This piece joins a paint union and its spray nozzle, together about 0.5 kg, to a robot's tool flange. It turns with the flange at up to 600°/s.

Datum is the flange's face, counting forward. The flange has a 25 mm H7 recess, 6 mm deep, and four M6 threads, 12 mm deep, on a 40 mm circle. On the same circle, midway between two threads, a 6 mm dowel stands out 6 mm.

At the front, the union screws in on the axis with an M20 x 2.5 stud. The stud passes through a loose ring, 52 mm across and 10 mm thick, and then reaches 20 mm into your part. The union's paint inlet lies 22 mm in front of your front face. It must be at least 60 mm from the datum, so that its pipe clears the wrist.

Paint mist and wiping down. 400 a year.

The inlet's position sets the length. At 45 mm the inlet lies 67 mm in front of the flange, 7 mm more than asked.

The part is a plain cylinder of 55 mm, turned from 6061-T6 bar. The load is small, and every gram here counts against the robot's payload.

A 24.96 mm spigot, 5 mm long, centres it in the recess. The dowel only has to fix the angle, so it enters a slot 6.04 mm wide and 8 mm long that points at the axis. A round hole would compete with the spigot, and small position errors could keep the holder from going on.

Four M6 x 40 screws sit in 13 mm deep counterbores and reach 8 mm into the flange. The loose ring covers their heads and keeps most paint out. The M20 thread in the middle is almost 24 mm deep, enough for the 20 mm of stud, and leaves 4.5 mm to the counterbores.

The part in build123d (millimetres):

```python
"""Nozzle holder."""

from math import cos, radians, sin, tan
from typing import NamedTuple
from build123d import *

PITCH = {3: 0.5, 4: 0.7, 5: 0.8, 6: 1, 8: 1.25, 10: 1.5, 12: 1.75, 14: 1, 16: 2, 20: 2.5, 23: 1, 32: 1.5, 40: 1.5}  # ISO 261; M14 and all over M20 are fine
CLEARANCE = {3: 3.4, 4: 4.5, 5: 5.5, 6: 6.6, 8: 9, 10: 11, 12: 13.5, 16: 17.5}  # ISO 273
HEAD = {3: (5.5, 2.5), 4: (7, 3), 5: (8.5, 4), 6: (10, 5), 8: (13, 6), 10: (16, 8), 12: (18, 10), 16: (24, 14)}  # ISO 4762: head, key


class Bolts(NamedTuple):
    """Cap screws of class 12.9, set with threadlocker, at spots of a joint face; grip is the length that they clamp."""
    spots: tuple
    d: int
    grip: float
    length: int

    @property
    def thread(self):
        return self.length - self.grip + 1.5 * PITCH[self.d]

    @property
    def drilled(self):
        return self.thread + 2 * PITCH[self.d]

    @property
    def core(self):
        return round(self.d - PITCH[self.d], 1)

    @property
    def sink(self):
        return HEAD[self.d][0] + (1 if self.d < 8 else 2)


def polar(radius, angle):
    return radius * cos(radians(angle)), radius * sin(radians(angle))


def on_circle(d, angles):
    return tuple(polar(d / 2, a) for a in angles)


def circle_of(d, count, start=0):
    return on_circle(d, [start + k * 360 / count for k in range(count)])


def above(z, x=0, y=0):
    return Plane((x, y, z), (1, 0, 0), (0, 0, 1)).location


def stepped(*steps):
    """Points (r, z) of a run of cylinders, each given as (diameter, from, to)."""
    return [(d / 2, z) for d, start, end in steps for z in (start, end)]


def filled(contour):
    """A contour (r, z) closed to the axis."""
    return [(0, contour[0][1]), *contour, (0, contour[-1][1])]


FLIP = Rot(180, 0, 0)
EDGE = 0.5  # of turned pieces
SLIP = 0.04
SPIGOT = 5
DRILL_POINT = 118
TOOL_RECESS = 25
TOOL_PIN = (20, 0)
TOOL_PIN_D, TOOL_PIN_LENGTH = 6, 12
TOOL_SLOT_SEAT, TOOL_SLOT, TOOL_SLOT_DEPTH = FLIP * Pos(TOOL_PIN) * Rot(0, 0, 90), (8, TOOL_PIN_D + SLIP), TOOL_PIN_LENGTH / 2 + 1
TOOL_BOLTS = Bolts(circle_of(40, 4, 45), 6, 32, 40)
ADAPTER_D, ADAPTER_LENGTH, RING_THICK = 55, 45, 10
ADAPTER = [(0, -SPIGOT), *stepped((TOOL_RECESS - SLIP, -SPIGOT, 0), (ADAPTER_D, 0, ADAPTER_LENGTH)), (0, ADAPTER_LENGTH)]
SWIVEL_THREAD = Bolts(((0, 0),), 20, RING_THICK, 30)


def outline(points, radius=0):
    """A polygon with rounded corners."""
    area = sum(a[0] * b[1] - a[1] * b[0] for a, b in zip(points, [*points[1:], points[0]]))
    with BuildSketch() as sketch:
        Polygon(*(points if area > 0 else points[::-1]), align=None)
        if radius:
            fillet(sketch.vertices(), radius)
    return sketch.sketch


def spun(profile):
    """A profile (r, z) revolved about z."""
    with BuildPart() as body:
        revolve(Plane.XZ * outline(profile), Axis.Z)
    return body.part


def broken(profile):
    """A turned profile, anticlockwise, with its square outside corners chamfered."""
    points = []
    for before, corner, after in zip([profile[-1], *profile], profile, [*profile[1:], profile[0]]):
        a, b = Vector(corner) - Vector(before), Vector(after) - Vector(corner)
        if corner[0] > 0 and a.normalized().cross(b.normalized()).Z > 0.99:
            size = min(EDGE, 0.3 * a.length, 0.3 * b.length)
            points += [tuple(Vector(corner) + way.normalized() * size)[:2] for way in (-a, b)]
        else:
            points.append(corner)
    return points


def turned(profile):
    return spun(broken(profile))


def cut(shape, face=Pos(), spots=((0, 0),)):
    add([face * Pos(spot) * shape for spot in spots], mode=Mode.SUBTRACT)


def drill_shape(d, depth):
    return [(0, -depth - d / 2 / tan(radians(DRILL_POINT / 2))), (d / 2, -depth)]


def tapped(face, bolts, depth=None):
    """Tapped holes under a face, with the tap drill's hole beyond the thread."""
    cut(spun([*drill_shape(bolts.core, depth or bolts.drilled), (bolts.core / 2, -bolts.thread), *stepped((bolts.d, -bolts.thread, 0)), (0, 0)]), face, bolts.spots)


def cleared(face, bolts, sink=0):
    """Clearance holes over a joint face, counterbored so far over the heads' seat."""
    steps = [(CLEARANCE[bolts.d], -SPIGOT, bolts.grip)] + [(bolts.sink, bolts.grip, bolts.grip + sink)] * bool(sink)
    cut(spun(filled(stepped(*[(d, max(start, 0), end) for d, start, end in steps]))), face, bolts.spots)


def slotted(face, size, depth):
    with BuildSketch() as mouth:
        SlotOverall(*size, rotation=90)
    extrude(face * mouth.sketch, -depth, mode=Mode.SUBTRACT)


with BuildPart() as holder:
    add(turned(ADAPTER))
    cleared(Pos(), TOOL_BOLTS, ADAPTER_LENGTH)
    slotted(TOOL_SLOT_SEAT, TOOL_SLOT, TOOL_SLOT_DEPTH)
    tapped(above(ADAPTER_LENGTH), SWIVEL_THREAD)

result = holder.part
```
